- Job: one side wall of a box-shaped runway beam that carries a travelling bridge.
- Datum: the outer face of the beam's end joint, and the top of the lower chord.
- The upper chord's underside lies at 725 mm. The joint plate fills the first 23 mm. The next wall plate begins at 2,800 mm.
- Cross plates, 8 mm thick, stand at 350, 1,050, 1,750 and 2,450 mm. Each has tabs 110 mm tall, centred at heights 160, 360 and 565, that reach 3 mm past the wall's inner face.
- Once this wall is on, nobody can get inside the beam to join it to the cross plates.
- A fitter must still reach M24 bolts, 90 mm long, behind the joint plate at heights 45, 360 and 680.
- Load: 60 kN of shear. Indoors, painted.
- 320 a year.

The wall has to carry shear, join to plates it hides, and let a hand in. I cut it by laser from 8 mm S355, 2,777 × 725 mm, which fits between joint plate, chords and next wall.

Twelve slots of 16 × 120 mm lie over the tabs. They leave 4 mm each side of a tab and 5 mm at each end, so the tabs are plug-welded from outside.

A hand hole of 130 × 360 mm with 40 mm corners is centred 170 mm from the joint face and 360 mm up. It lies midway between the top and bottom bolt rows, and its edge clears the joint plate by 82 mm. It is the weakest section: 60 kN over (725 − 360) × 8 mm is 21 MPa in shear. The strips above and below it also bend, each under 30 kN on a lever of 65 mm: over 8 × 180² / 6 mm³ that is 45 MPa. Both are small for S355, so it needs no rim. Its edges are broken, since arms go through it.

Eight 12 mm holes stand round each cross plate's line.

The model, in CadQuery:

```python
"""End web. The joint's outer face lies at x = -1400, and the top of the lower chord at y = 0."""

import cadquery as cq


def grid(xs, ys):
    return [(x, y) for x in xs for y in ys]


def spaced(length, pitch):
    """Even stations along a length, from its middle."""
    return [pitch * (k + 0.5) - length / 2 for k in range(round(length / pitch))]


WEB_H = 725
WEB_T = 8
END_WEB = 2800
BULKHEAD_PITCH = 700
TAB_ZS = (160, 360, 565)
TAB_H = 110
SLOT_W = 16
WEB_HOLES, WEB_HOLE_D = grid((-30, 30), (210, 305, 565, 665)), 12
HAND_HOLE, HAND_HOLE_AT = (360, 130), (170, 360)
JOINT_T = 23

stations = spaced(END_WEB, BULKHEAD_PITCH)
hand_hole = cq.Sketch().rect(HAND_HOLE[1], HAND_HOLE[0]).vertices().fillet(40)

result = (
    cq.Workplane("XY")
    .moveTo(JOINT_T - END_WEB / 2, 0)
    .rect(END_WEB - JOINT_T, WEB_H, centered=False)
    .extrude(WEB_T)
    .pushPoints(grid(stations, TAB_ZS))
    .rect(SLOT_W, TAB_H + 10)  # plug-welded to the bulkhead's tabs
    .cutBlind(WEB_T)
    .pushPoints([(s + x, y) for s in stations for x, y in WEB_HOLES])
    .circle(WEB_HOLE_D / 2)
    .cutBlind(WEB_T)
    .center(HAND_HOLE_AT[0] - END_WEB / 2, HAND_HOLE_AT[1])
    .placeSketch(hand_hole)
    .cutBlind(WEB_T)
)
```
